The starboard wing plugs on here, at the fuselage's side. Datum: leading edge of the wing root, at the seam; measures run inboard, aft and up.

- Wing section: chord 240 mm, 23.3 above and 12.7 below the chord line. The fuselage lies about 50 mm inboard; the air needs a smooth flare.
- Fixed here, running spanwise: a 27 mm sleeve (100 aft, 4.5 up) and an 8 mm pin (195 aft, 2.2 up).
- A socket, 30 x 11 x 14 mm, faces outboard at 159 aft, 3.5 up, 0.5 mm inside the seam. It floats in a rubber boot 1.5 mm thick and 6 mm long. Its leads need a 20 mm passage.
- The wing's tang, 14 x 4 mm, enters 26 mm at 74 aft, underside 2 up. An M4 screw locks it from above, 18 inboard; its shoulder is 16 up, on a washer 9 x 0.5 mm.
- A hard landing loads the pin with 360 N, up or down.
- 50 a year.

A flared skin with seats for five things inside suits powder printing in PA12, which needs no draft or cores.

The skin is 1 mm thick. The hard part is the pin's 360 N, because the socket's window lies right between pin and sleeve. I lead the force behind it: a 1.6 mm rib stands 21 to 23 mm inboard, from sleeve to pin, and a post of the same thickness runs from the rib out to the face at the pin. The rib has a 20 mm port for the leads.

Sleeve and pin are bonded in bores 0.3 mm over size. The socket's seat fits the boot, then steps to a room with 0.75 mm round the socket, so it can float.

The tang's slot has 0.7 mm to spare fore and aft, so that tube and pin alone place the wing. Its roof is close above the tang, and the screw draws the tang up against it from a recess that holds the washer.

The part in CadQuery (millimetres):

```python
"""Starboard fairing, drawn on the port side and then mirrored. x to port, y aft, z up, from the fuselage's centre line: the brief's datum lies at x = -145."""

import math
import cadquery as cq

CHINE_RISE, CHINE_Z = 3, -22  # the plane in which the two fuselage shells meet
CHINE = cq.Location((0, 0, CHINE_Z), (1, 0, 0), CHINE_RISE)
SKIN = 1.0
WALL = 1.0
BOND = 0.15
PLAY = 0.3
FIT = 2 * BOND  # across a bonded seat
SLOT_FLOAT = 0.7
M4_CLEAR = 4.5
HULL_ROWS = [(-420, 3, 2, 2, 3, 2), (-417, 11, 6, 8, 13, 8), (-408, 21, 13, 14, 26, 16), (-390, 34, 21, 22, 39, 26), (-365, 46, 32, 27, 49, 33),
             (-330, 60, 48, 33, 58, 40), (-280, 74, 72, 39, 68, 47), (-225, 83, 89, 43, 76, 53), (-135, 92, 96, 44, 87, 58), (-58, 96, 96, 43, 94, 61),
             (0, 97, 93, 42, 96, 62), (115, 98, 87, 40, 98, 62), (230, 95, 81, 38, 93, 57), (288, 90, 76, 37, 88, 53), (360, 78, 65, 34, 79, 45),
             (440, 63, 55, 31, 68, 36), (540, 48, 44, 27, 53, 28), (640, 38, 34, 25, 39, 23), (780, 31, 25, 22, 30, 21), (918, 24, 18, 19, 26, 19)]
ROOT_X = 145
ROOT_CHORD = 240
WING_THICK, WING_CAMBER = 0.15, 0.022  # of the chord
FILLET_FOOT = (-60, 319, 52, 28, -13, -3)  # where the root fairing meets the fuselage: nose, tail, above, below, height at the nose and at the tail
JOINER_Y = 100
JOINER_Z = 4.5
SLEEVE_D = 27
PIN_D = 8
PIN_Y = 195
PIN_Z = 2.2
TANG_W = 14
TANG_T = 4
TANG_Z = 2
TANG_REACH = 26
LOCK_X, LOCK_Y, LOCK_SEAT = 127, 74, 16
WEB = 2.4
FAIRING_RIB_X, FAIRING_RIB_T = 122, 1.6  # inside the root fairing, from the sleeve to the pin
WING_PLUG_Y, WING_PLUG_Z, WIRE_PORT_D = 159, 3.5, 20
WING_PLUG = (30, 11, 14, 14)
PLUG_GAP = 0.5
BOOT_T, BOOT_L, FLOAT = 1.5, 6, 0.6
WAVE_T, WAVE_D = 0.5, {3: 7, 4: 9, 5: 10}  # DIN 137 wave washers: thickness, and diameter for each thread; the M4 one lies under the locking screw


def block(x0, x1, y0, y1, z0, z1):
    return cq.Workplane("XY").box(x1 - x0, y1 - y0, z1 - z0, centered=False).translate((x0, y0, z0))


def along(d, y, z, x0=60, x1=ROOT_X + 1):
    return cq.Workplane("YZ", origin=(x0, y, z)).circle(d / 2).extrude(x1 - x0)


def row_at(rows, at):
    """The row at that place, on curves that pass through the given rows and never overshoot them."""
    k = max([0] + [i for i in range(len(rows) - 1) if rows[i][0] <= at])
    rate = lambda i, c: (rows[i + 1][c] - rows[i][c]) / (rows[i + 1][0] - rows[i][0])

    def slope(i, c):
        p, q = rate(max(i - 1, 0), c), rate(min(i, len(rows) - 2), c)
        return 2 * p * q / (p + q) if p * q > 0 else 0

    h = rows[k + 1][0] - rows[k][0]
    t = (at - rows[k][0]) / h
    return [(1 + 2 * t) * (1 - t) ** 2 * rows[k][c] + t * (1 - t) ** 2 * h * slope(k, c) + t * t * (3 - 2 * t) * rows[k + 1][c] + t * t * (t - 1) * h * slope(k + 1, c)
            for c in range(1, len(rows[0]))]


def hull_half(y, side, inset=0.0):
    """Points (x, z) on the port half of the back (side 1) or belly (side -1), from the chine to the centre line, inset under the surface."""
    here, ahead = ((row[0], *(row[1:3] if side > 0 else row[3:])) for row in (row_at(HULL_ROWS, y), row_at(HULL_ROWS, y + 0.5)))
    wide, high, flat = (size - inset * share * math.hypot(1, (later - size) / 0.5) for size, later, share in zip(here, ahead, (1.08, 1, 0.6)))
    flat = min(flat, 0.85 * wide)
    lean = lambda share: (wide + (flat - wide) * share, high * (0.1 + 0.88 * share))
    net = [(wide, -0.1 * high), (wide, 0), lean(0), lean(0.3), lean(0.72), lean(1), (0.62 * flat, high), (0, high), (-0.62 * flat, high)]
    return [((a[0] + 4 * b[0] + c[0]) / 6, side * (a[1] + 4 * b[1] + c[1]) / 6) for a, b, c in zip(net, net[1:], net[2:])]


def hull_body(y0, y1, inset=0.0):
    """The whole fuselage between two places."""
    rings = []
    for y in range(y0, y1 + 1, 20):
        half = hull_half(y, 1, inset)[::-1] + hull_half(y, -1, inset)[1:]
        points = [cq.Vector(x, y, z) for x, z in half] + [cq.Vector(-x, y, z) for x, z in half[-2::-1]]
        way = cq.Vector(half[1][0], 0, 0)
        rings.append(cq.Wire.assembleEdges([cq.Edge.makeSpline(points, tangents=[way, way], parameters=list(range(len(points))), scale=False)]))
    return cq.Solid.makeLoft(rings)


def hull_x(y, z):
    """Half the fuselage's width at a point that is given in the aircraft's axes."""
    _, at_y, at_z = (CHINE.inverse * cq.Location((0, y, z))).toTuple()[0]
    return row_at([(abs(h), x) for x, h in hull_half(at_y, 1 if at_z > 0 else -1)[:-1]], abs(at_z))[0]


def thickness(share):
    """Half the thickness of a NACA four-digit section of thickness 1, at that share of its chord."""
    return 5 * (0.2969 * share ** 0.5 - 0.126 * share - 0.3516 * share ** 2 + 0.2843 * share ** 3 - 0.1036 * share ** 4)


def foil_half(le, te, high, edge, inset=0.0, least=0.3):
    """Points (y, z) on one face of a section, from its nose to its trailing edge, which is twice edge thick. Inset under the surface, it ends where least is left."""
    spot = lambda s: cq.Vector(le + (te - le) * s, 2 * abs(high) * thickness(s) + edge * s)
    end = max(s / 400 for s in range(200, 401) if spot(s / 400).y >= inset + least) if inset > 0 else 1
    start, out = max(inset - SKIN, 0) / (te - le), []
    for k in range(15):
        s = k and start + (end - start) * (k / 14) ** 2
        way = (spot(s + 1e-4) - spot(s)).normalized() if k else cq.Vector(0, 1)
        p = spot(s) + cq.Vector(way.y, -way.x) * inset
        out.append((p.x, math.copysign(max(p.y, 0.08 * min(k, 1)), high)))
    return out


def foil_points(le, te, above, below, edge, inset=0.0):
    return foil_half(le, te, above, edge, inset)[::-1] + foil_half(le, te, -below, edge, inset)[1:]


def ring(points):
    """A section's outline: one curve round its nose, and its trailing edge."""
    return cq.Wire.assembleEdges([cq.Edge.makeSpline(points, parameters=list(range(len(points)))), cq.Edge.makeLine(points[-1], points[0])])


def fairing_body(inset=0.0):
    """The wing's root section, carried inboard and flared until it runs into the fuselage, steeply enough to leave no feather edge."""
    le, te, above, below, nose_z, tail_z = FILLET_FOOT
    root = foil_points(0, ROOT_CHORD, ROOT_CHORD * (WING_THICK / 2 + WING_CAMBER), ROOT_CHORD * (WING_THICK / 2 - WING_CAMBER), SKIN, inset)
    foot = [(y, z + nose_z + (tail_z - nose_z) * (y - le) / (te - le)) for y, z in foil_points(le, te, above, below, 3, inset)]
    guides = [(cq.Vector(ROOT_X - BOND - inset * WEB, *p), cq.Vector(hull_x(*p) + 9 - inset, *p), cq.Vector(hull_x(*q) - 7 - inset, *q)) for p, q in zip(root, foot)]
    rings = [ring([a * (1 - t) ** 2 + b * (2 * t * (1 - t)) + c * (t * t) for a, b, c in guides]) for t in (0, 0.17, 0.35, 0.55, 0.77, 1)]
    buried = ring([cq.Vector(20 - inset, *q) for q in foot])
    # the ring between the two lofts is not flat, so neither loft has end faces
    sides = cq.Solid.makeLoft(rings).Faces() + cq.Solid.makeLoft([rings[-1], buried], True).Faces()
    ends = [cq.Face.makeFromWires(rings[0]), cq.Face.makeFromWires(buried)]
    return cq.Solid.makeSolid(cq.Shell.makeShell(sides + ends)).fix()


WING_PLUG_AT = cq.Plane(origin=(ROOT_X, WING_PLUG_Y, WING_PLUG_Z), xDir=(0, 1, 0), normal=(-1, 0, 0))


def pocket(margin, depth):
    """The seat of a connector: from its mating face, depth along z."""
    return (
        cq.Workplane(WING_PLUG_AT)
        .workplane(offset=-1)
        .rect(WING_PLUG[0] + 2 * margin + FIT, WING_PLUG[1] + 2 * margin + FIT)
        .extrude(depth + 1)
    )


def make_port_fairing():
    """A rib behind the socket, and a post from it to the face, carry a hard landing's force from the pin past the socket's window."""
    plug_x, plug_w, plug_h = ROOT_X - WING_PLUG[2], WING_PLUG[0] / 2 + BOOT_T, WING_PLUG[1] / 2 + BOOT_T
    tang_x = ROOT_X - TANG_REACH - 1
    room = (
        cq.Workplane(obj=fairing_body(WALL))
        .cut(along(SLEEVE_D + 4, JOINER_Y, JOINER_Z))
        .cut(block(ROOT_X - 22, ROOT_X, JOINER_Y - 8, JOINER_Y + 8, -30, JOINER_Z))
        .cut(along(PIN_D + 5, PIN_Y, PIN_Z))
        .cut(block(tang_x - 2, ROOT_X, LOCK_Y - TANG_W / 2 - 2, LOCK_Y + TANG_W / 2 + 2, TANG_Z - 4, TANG_Z + TANG_T + 3))
        .cut(cq.Workplane("XY", origin=(LOCK_X, LOCK_Y, TANG_Z)).circle(13 / 2).extrude(40 - TANG_Z))
        .cut(block(plug_x, ROOT_X, WING_PLUG_Y - plug_w - 2, WING_PLUG_Y + plug_w + 2, WING_PLUG_Z - plug_h - 1.5, WING_PLUG_Z + plug_h + 1.5))
        .cut(block(FAIRING_RIB_X, FAIRING_RIB_X + FAIRING_RIB_T, JOINER_Y, PIN_Y, -40, 40))
        .cut(block(FAIRING_RIB_X, ROOT_X, PIN_Y - FAIRING_RIB_T / 2, PIN_Y + FAIRING_RIB_T / 2, -40, 40))
    )
    lock = cq.Workplane("XY", origin=(LOCK_X, LOCK_Y, LOCK_SEAT - WAVE_T))
    return (
        cq.Workplane(obj=fairing_body())
        .cut(room)
        .cut(cq.Workplane(obj=hull_body(-90, 350, -BOND).moved(CHINE)))
        .cut(along(SLEEVE_D + FIT, JOINER_Y, JOINER_Z))
        .cut(along(PIN_D + FIT, PIN_Y, PIN_Z))
        # the seat of the socket in its boot, which stops on a shoulder; behind it the socket has room to float
        .cut(pocket(BOOT_T, PLUG_GAP + BOOT_L))
        .cut(pocket(FLOAT, WING_PLUG[2] + 1))
        .cut(block(tang_x, ROOT_X, LOCK_Y - TANG_W / 2 - SLOT_FLOAT, LOCK_Y + TANG_W / 2 + SLOT_FLOAT, TANG_Z - PLAY, TANG_Z + TANG_T + 0.05))
        .cut(along(WIRE_PORT_D, WING_PLUG_Y, WING_PLUG_Z, FAIRING_RIB_X - 1, FAIRING_RIB_X + FAIRING_RIB_T + 1))
        .cut(lock.circle((WAVE_D[4] + PLAY) / 2).extrude(20))
        .cut(cq.Workplane("XY", origin=(LOCK_X, LOCK_Y, LOCK_SEAT - WAVE_T)).circle(M4_CLEAR / 2).extrude(-24))
    )


piece = make_port_fairing()

result = piece.mirror("YZ")
```
